The floor of our delivery robot is 2.5 mm aluminium sheet, with a wheel mount hanging under it at each end of an axle line. I need a part on top of the floor that ties the two mounts together.

Measure from the middle of the axle line. Each mount takes four M6 screws from above, 187 and 212 mm out and 24 mm fore and aft. On each side an M12 cable gland passes through 15 mm out, and two M4 screws for a socket pass 60 mm out, 9 mm fore and aft.

A kerb can push each wheel up with 400 N, 293 mm out. Most of the body's weight comes down 170 mm out or further. Corner posts start 223.8 mm out, and a power unit's foot starts 36 mm fore or aft. It is dry but can get damp. We need 80 a year.

The wheels bend the floor with 400 N x (293 - 170) mm = 49 N m. A 70 mm strip of the floor alone has a section modulus of 73 mm³ and would see 670 MPa.

A 70 x 20 x 2 mm channel in 6063-T6 brings that to 49 N m / 423 mm³ = 116 MPa at its most stressed place, the gland hole, even without the floor's help. It is a plain section, sawn to length and drilled in a jig, so it needs no tool.

The web lies flat on the floor and the open side faces up. The M6 heads sit inside, 4 mm clear of the walls, where a key reaches them. At 442 mm long, the ends stop 2.8 mm short of the posts. The 70 mm width leaves 1 mm to the power unit's foot.

The part in build123d (millimetres):

```python
"""Crossmember. Ties the two saddles of an axle line across the tray"""

from build123d import *

CLEAR = {2: 2.4, 2.5: 2.9, 3: 3.4, 4: 4.5, 5: 5.5, 6: 6.6, 8: 9}
GLAND_HOLE = 12.3
WHEEL_PLUG, WHEEL_PLUG_Y, WHEEL_SOCKET_PITCH, GLAND_Y = (20, 32, 8), 76, 18, 15  # diameter, length, thread; where it meets its socket, so far from the axle that the lead can bow as it is pulled
SADDLE_BOLTS = [(x, y) for x in (-24, 24) for y in (187, 212)]
CROSSMEMBER = (70, 20, 2, 442)


def rounded_polygon(corners):
    """A flat face from (u, v) or (u, v, corner radius)."""
    face = Face(Wire.make_polygon([c[:2] for c in corners]))
    for u, v, r in (c for c in corners if len(c) > 2):
        face = face.fillet_2d(r, [face.vertices().sort_by_distance((u, v, 0))[0]])
    return face if face.normal_at().Z > 0 else -face


def holes(d, places, reach=10):
    """Through holes in the piece being built, reach to each side of the places."""
    with Locations(*places):
        Hole(d / 2, reach)


SIDES = (-1, 1)  # right, left


def channel_section():
    w, h, wall, _ = CROSSMEMBER
    return [(-w / 2, 0), (w / 2, 0), (w / 2, h), (w / 2 - wall, h), (w / 2 - wall, wall), (wall - w / 2, wall), (wall - w / 2, h), (-w / 2, h)]


CROSSMEMBER_HOLES = [(d, Pos(s * y, x, CROSSMEMBER[2])) for s in SIDES for d, x, y in
                     (*((CLEAR[6], *bolt) for bolt in SADDLE_BOLTS), (GLAND_HOLE, 0, GLAND_Y), *((CLEAR[4], t * WHEEL_SOCKET_PITCH / 2, WHEEL_PLUG_Y - WHEEL_PLUG[1] / 2) for t in SIDES))]

with BuildPart() as member:
    with BuildSketch(Plane.YZ):
        add(rounded_polygon(channel_section()))
    extrude(amount=CROSSMEMBER[3] / 2, both=True)
    for d, at in CROSSMEMBER_HOLES:
        holes(d, [at], 4)

result = member.part
```
